This part closes the rear of a servo motor, holds the rear shaft bearing and carries the encoder. Sizes in mm from the frame joint on the shaft axis; z rearward, y toward the cables.

- Frame: 55 bore; outline 59.2 square, corners notched to ±19.5. Four M3×45 screws at (±16.7, ±26.4) with 0.7 washers reach threads 8 deep from z −32.7. Liquid sealant closes the joint.
- Bearing 10×26×8, front face z −0.2: 121 N radial, 123 N rearward, 33 N forward, without axial shift.
- Winding ring, 33.6 to 49.8 across, reaches z 2; its socket z 6.4. The tooth insulators under it: inner edges 32 across, to z −1.1; outer edges 50.8 across, to z 0.5, with pegs to z 2.1. A plug nose 11.4×3 enters along y at z 4.3.
- Encoder plate, 45.8 across, 3 thick, at z 9.8; M2.5×8 screws at x ±19.
- Cover: 51 bore, z 9.8 to 13.6; 49×1 O-ring; M2.5 screws at (±26.2, ±16).
- Cable cap: flat at y 29.6; M2.5 screws at x ±11, z 4.
- 20,000 yearly; IP65.

So many faces on one small body, 20,000 times a year, call for die-cast A380, turned and milled where parts fit.

The bearing hub is 30.6 mm outside and reaches forward inside the winding ring, about 1.2 mm clear of it and 0.6 mm clear of the tooth insulators' inner edges. Its seat is 26.02 mm, which leaves room for bonding compound. A 2 mm shoulder takes the rearward push. A retaining ring in front is the second hold, but its groove has 0.1 mm of play, so the bond must stop the forward shift.

The cored pocket round the hub has 3° of draft and a floor 2.5 mm thick. Two posts in it give the encoder screws 5 mm of thread. Behind the floor a ring with a 46 mm bore centres the encoder plate. The O-ring groove outside it has a 49.4 mm root, which squeezes the cord by a fifth.

The M3 heads sink into corner pockets with seats at z 5, so 6.6 mm of thread engages. A 13.6 × 5 mm window admits the plug.

The part in CadQuery (millimetres):

```python
"""Rear shield. z runs rearward from the motor's mounting face, so the frame joint, the brief's z 0, is at z 43.7 here."""

import math
import cadquery as cq

FLANGE = 60
FRAME_END = 43.7
SHIELD_END = 53.5
FRAME_HALF, NOTCH, NOTCH_R, EDGE_R = 29.6, 19.5, 6, 1.5
DRAFT, CORE_DRAFT = 1.5, 3
TIE_X = 16.7
TIE_Y = 26.4
TIE_SEAT = 48.7
TIE_HOLE = 3.4
TIE_POCKET_R = 3.2
COVER_TAP = 5.8
COVER_DRILL = 6.6
POWER_TAP = 4.4
POWER_DRILL = 5.1
PAD_TOP = 29.6
COVER_SCREW_X = 26.2
COVER_SCREW_Y = 16
FIT = 0.03  # play of a spigot in its bore
SPIGOT_L = 2
POCKET_D = 51.8
RIB = 2
REAR_FLOOR, REAR_HUB_D, REAR_HUB_START, REAR_LIP_D = 51, 30.6, 41.2, 22
COVER_BORE = 51
COVER_SPIGOT_L = 3.4
BASE_PILOT_D = 46
ORING_ROOT = 49.4
ORING_GROOVE = 1.4
ORING_Z = 55.3
POST_FACE, POST_R, POST_D = 48.5, 19, 7
WINDOW_W, WINDOW_L, WINDOW_Z, WINDOW_DEPTH = 13.6, 5, 48, 6
REAR_BEARING, REAR_BEARING_Z = (10, 26, 8, 15.1), 43.5
REAR_SEAT_D = REAR_BEARING[1] + 0.02  # room for the compound that bonds the outer ring
BORE_RING_D = 27.2
BORE_GROOVE_W = 1.3
STATOR_D = 55
CAP_SCREW_X = 11
POWER_CAP_Z = 47.7
TIES = [(sx * TIE_X, sy * TIE_Y) for sx in (1, -1) for sy in (1, -1)]
COVER_SCREWS = [(sx * COVER_SCREW_X, sy * COVER_SCREW_Y) for sx in (1, -1) for sy in (1, -1)]
BASE_SCREWS = [(POST_R, 0), (-POST_R, 0)]


def lean(length, angle):
    return length * math.tan(math.radians(angle))


def turned(points):
    """A solid of revolution about z, from its (radius, z) corners."""
    return cq.Workplane("XZ").polyline(points).close().revolve(360, (0, 0, 0), (0, 1, 0))


def tapped(d, pitch, tap, drill):
    """The room of a blind tapped hole along +z: the thread at its major diameter, the tap drill and its point."""
    r = (d - pitch) / 2
    return turned([(0, 0), (d / 2, 0), (d / 2, tap), (r, tap), (r, drill), (0, drill + lean(r, 20))])


def body_outline(z, grow=0.0):
    """The motor's square, with its corners notched for the mounting screws."""
    half, notch = FRAME_HALF + grow, NOTCH + grow
    inner, edge = NOTCH_R - grow, EDGE_R + grow
    outline = cq.Workplane("XY", origin=(0, 0, z)).moveTo(half, edge - notch)
    for c, s in ((1, 0), (0, 1), (-1, 0), (0, -1)):  # one side and the notch after it, four times round
        p = [(c * x - s * y, s * x + c * y) for x, y in (
            (half, notch - edge), (half - edge, notch), (notch + inner, notch),
            (notch, notch + inner), (notch, half - edge), (notch - edge, half))]
        outline = (
            outline.lineTo(*p[0]).tangentArcPoint(p[1], relative=False)
            .lineTo(*p[2]).tangentArcPoint(p[3], relative=False)
            .lineTo(*p[4]).tangentArcPoint(p[5], relative=False)
        )
    return outline.close().val()


def rear_shield_outside(start=FRAME_END, end=SHIELD_END):
    outlines = [body_outline(z, lean(SHIELD_END - z, DRAFT)) for z in (start, end)]
    body = cq.Workplane(obj=cq.Solid.makeLoft(outlines, True))
    pockets = (
        cq.Sketch()
        .rarray(2 * (TIE_X - TIE_POCKET_R) + 12.4, 2 * (TIE_Y - TIE_POCKET_R) + 12, 2, 2)
        .rect(12, 12)
        .reset()
        .vertices()
        .fillet(TIE_POCKET_R - 0.2)
    )
    return body.cut(
        cq.Workplane("XY", origin=(0, 0, TIE_SEAT))
        .placeSketch(pockets)
        .extrude(SHIELD_END - TIE_SEAT + 1, taper=-DRAFT)
    )


def rear_shield_pocket():
    """The cored room round the bearing hub, less a rib and the posts for the encoder's screws."""
    mouth = REAR_HUB_START - 1
    draft = lean(REAR_FLOOR - mouth, CORE_DRAFT)
    pocket = turned([(REAR_HUB_D / 2, mouth), (POCKET_D / 2, mouth), (POCKET_D / 2 - draft, REAR_FLOOR),
                     (REAR_HUB_D / 2 + draft, REAR_FLOOR)])
    pocket = pocket.faces(">Z").edges().fillet(1)
    for angle, width in ((0, POST_D), (180, POST_D), (270, RIB)):
        pocket = pocket.cut(
            cq.Workplane("XY", origin=(0, 0, POST_FACE))
            .center(POST_R + 1, 0)
            .rect(13, width)
            .extrude(REAR_FLOOR - POST_FACE + 1, taper=-CORE_DRAFT)
            .rotate((0, 0, 0), (0, 0, 1), angle)
        )
    return pocket


spigot, start, seat = (STATOR_D - FIT) / 2, FRAME_END - SPIGOT_L, REAR_SEAT_D / 2
ring, end, shoulder = (COVER_BORE - 2 * FIT) / 2, SHIELD_END + COVER_SPIGOT_L, REAR_BEARING_Z + REAR_BEARING[2]
a, b, groove = ORING_Z - ORING_GROOVE / 2, ORING_Z + ORING_GROOVE / 2, REAR_BEARING_Z - BORE_GROOVE_W
part = (
    rear_shield_outside()
    .union(turned([(0, REAR_HUB_START), (REAR_HUB_D / 2 + 1, REAR_HUB_START), (REAR_HUB_D / 2 + 1, start), (spigot - 0.4, start),
                   (spigot, start + 0.4), (spigot, FRAME_END), (0, FRAME_END)]))
    .union(turned([(BASE_PILOT_D / 2, SHIELD_END), (ring, SHIELD_END), (ring, a), (ORING_ROOT / 2, a), (ORING_ROOT / 2, b), (ring, b),
                   (ring, end - 0.4), (ring - 0.4, end), (BASE_PILOT_D / 2 + 0.3, end), (BASE_PILOT_D / 2, end - 0.3)]))
    .cut(rear_shield_pocket())
    .cut(turned([(0, REAR_HUB_START), (seat + 0.3, REAR_HUB_START), (seat, REAR_HUB_START + 0.3), (seat, groove), (BORE_RING_D / 2, groove),
                 (BORE_RING_D / 2, REAR_BEARING_Z), (seat, REAR_BEARING_Z), (seat, shoulder), (REAR_LIP_D / 2, shoulder),
                 (REAR_LIP_D / 2, SHIELD_END), (0, SHIELD_END)]))
    .cut(cq.Workplane("XY", origin=(0, PAD_TOP, FRAME_END)).box(FLANGE, 1, FLANGE, centered=(True, False, False)))
    .cut(cq.Workplane("XZ", origin=(0, PAD_TOP, WINDOW_Z)).slot2D(WINDOW_W, WINDOW_L).extrude(WINDOW_DEPTH))
)
for points, d in ((TIES, TIE_HOLE), (BASE_SCREWS, 2.5)):
    part = part.cut(
        cq.Workplane("XY", origin=(0, 0, FRAME_END)).pushPoints(points).circle(d / 2).extrude(SHIELD_END - FRAME_END)
    )
cover_hole = tapped(2.5, 0.45, COVER_TAP, COVER_DRILL).rotate((0, 0, 0), (1, 0, 0), 180)
for x, y in COVER_SCREWS:
    part = part.cut(cover_hole.translate((x, y, SHIELD_END)))
power_hole = tapped(2.5, 0.45, POWER_TAP, POWER_DRILL).rotate((0, 0, 0), (1, 0, 0), 90)
for s in (1, -1):
    part = part.cut(power_hole.translate((s * CAP_SCREW_X, PAD_TOP, POWER_CAP_Z)))

result = part
```
